A mower's engine drives its alternator by a 13 × 8 mm V-belt, and this pulley sits on the 25.4 mm crankshaft with a 6.35 mm square key. The belt's middle runs 14 mm below the crankshaft's shoulder, the engine's fixed face is 2 mm above that shoulder, and the blade hub below presses the pulley up against it. The alternator's pulley is 85 mm across and should turn at 4,000 to 4,500 rpm with the engine at 2,250 rpm, taking about 3 kW; everything must pass a 220 mm opening, and 200 are needed a year.

The speeds ask for a ratio near 1.9, so the pulley is 160 mm across. The belt's pitch line runs about 3 mm inside both rims, which gives 154 / 79 × 2,250 = 4,386 rpm. The torque is 3,000 W / 236 rad/s = 13 N m, a pull of about 160 N at the rim.

It is turned from C45. Hub, groove and bore are cut in one chucking, so the groove runs true to the shaft; the keyway is then broached. The groove has 38 degrees and is 11 mm deep, which leaves room under the belt.

The rim is 22 mm wide, and the disc is left solid. The hub stands 3 mm higher than the rim, to meet the shoulder 14 mm above the belt's middle. This keeps the rim 5 mm clear of the engine's face.

The part in CadQuery (millimetres):

```python
"""Engine pulley. z = 0 in the middle of the groove, and the crankshaft's shoulder is at z = 14; CRANK_SHOULDER and BELT_Z are heights above the mower's deck."""

from math import radians, tan
import cadquery as cq

CRANK_D = 25.4
CRANK_KEY = 6.35
CRANK_SHOULDER = 44
BELT_Z = 30
BELT_W = 13
GROOVE_ANGLE = 38
SMALL_GROOVE_ANGLE = 34
PULLEY_R = 80
PULLEY_HALF = 11


def spin(*profile):
    """Revolves corners (radius, z) about z."""
    return cq.Workplane("XZ").polyline(profile).close().revolve(360, (0, 0), (0, 1))


def keyway(w, top, z):
    return (
        cq.Workplane("XY", origin=(0, 0, z[0]))
        .box(top, w, z[1] - z[0], centered=(False, True, False))
    )


def symmetric(*half):
    """A turned profile from its lower half, up to the same upper half."""
    return [*half, *[(x, -z) for x, z in reversed(half) if z]]


GROOVE_DEPTH = 11
PULLEY_HUB_R, PULLEY_TOP = 24, CRANK_SHOULDER - BELT_Z


def groove_floor(r):
    """Half the width of a pulley's groove at its floor."""
    return BELT_W / 2 - GROOVE_DEPTH * tan(radians((GROOVE_ANGLE if r > 60 else SMALL_GROOVE_ANGLE) / 2))


def keyway_top(bore, key):
    return round(bore / 2 + key / 2 + 0.2, 1)


r = PULLEY_R
hub_r = PULLEY_HUB_R
bore = CRANK_D
key = CRANK_KEY

rim = symmetric((r, -PULLEY_HALF), (r, -BELT_W / 2), (r - GROOVE_DEPTH, -groove_floor(r)))
result = spin(
    (bore / 2, -PULLEY_HALF),
    *rim,
    (hub_r, PULLEY_HALF),
    (hub_r, PULLEY_TOP),
    (bore / 2 + 0.5, PULLEY_TOP),
    (bore / 2, PULLEY_TOP - 0.5),
).cut(keyway(key, keyway_top(bore, key), (-PULLEY_HALF, PULLEY_TOP)))
```
